Steel piston, aluminium cylinder: the two must never touch. The piston is 39.4 mm across and runs in a honed, anodised bore of 40 mm at up to 0.8 m/s. Design the bearing element that keeps them apart.

Its place on the piston is 4.7 mm wide, between two shoulders of the full piston diameter. Its seat there is two steps 35.9 mm in diameter, each 1 mm wide, one against each shoulder; in the 2.7 mm between them lies a ring magnet 34 mm in diameter. The piston is assembled from two halves, so the element can be slipped on from the end. Side load is only the weight of the piston, a few newtons, because separate guides carry the tool. The bore is greased and the temperature lies between −5 and 60 °C. We fit one per unit, 5,000 units a year.

With so little load, what matters is a material that slides on anodised aluminium without scoring it. Acetal does, and it moulds cheaply.

The ring is 36 mm inside, 39.8 mm outside and 4.5 mm wide, which leaves 0.2 mm of play along the seat and always spans both steps. Its wall is 1.9 mm. When the piston sinks until the ring bears on the bore, the steel is still 0.15 mm away: 17.95 + 1.9 = 19.85 mm against the disc's 19.7.

Acetal swells with warmth and moisture. A 1.2 mm split lets the ring close up instead of jamming if it grows to the bore.

Opposite the split a flat, 0.5 mm deep, carries the gate, so its vestige cannot rub on the honed surface. The melt runs both ways from there and ends at the split, without a weld line.

The model, in build123d:

```python
"""Guide ring."""

from build123d import *

BAND_D, BAND_BORE, BAND_W, BAND_SPLIT = 39.8, 36, 4.5, 1.2  # guide ring
BAND_FLAT = 0.5  # opposite the split: it keeps the gate's vestige off the bore
UP = (Align.CENTER, Align.CENTER, Align.MIN)


def annulus(d, bore, z=0):
    with BuildSketch(Plane.XY.offset(z), mode=Mode.PRIVATE) as flat:
        Circle(d / 2)
        Circle(bore / 2, mode=Mode.SUBTRACT)
    return flat.sketch


with BuildPart() as ring:
    extrude(annulus(BAND_D, BAND_BORE), amount=BAND_W)
    with Locations((0, -BAND_D / 2)):
        Box(BAND_SPLIT, BAND_D / 2, BAND_W, align=UP, mode=Mode.SUBTRACT)
    with Locations((0, BAND_D / 2)):
        Box(BAND_D, 2 * BAND_FLAT, BAND_W, align=UP, mode=Mode.SUBTRACT)

result = ring.part
```
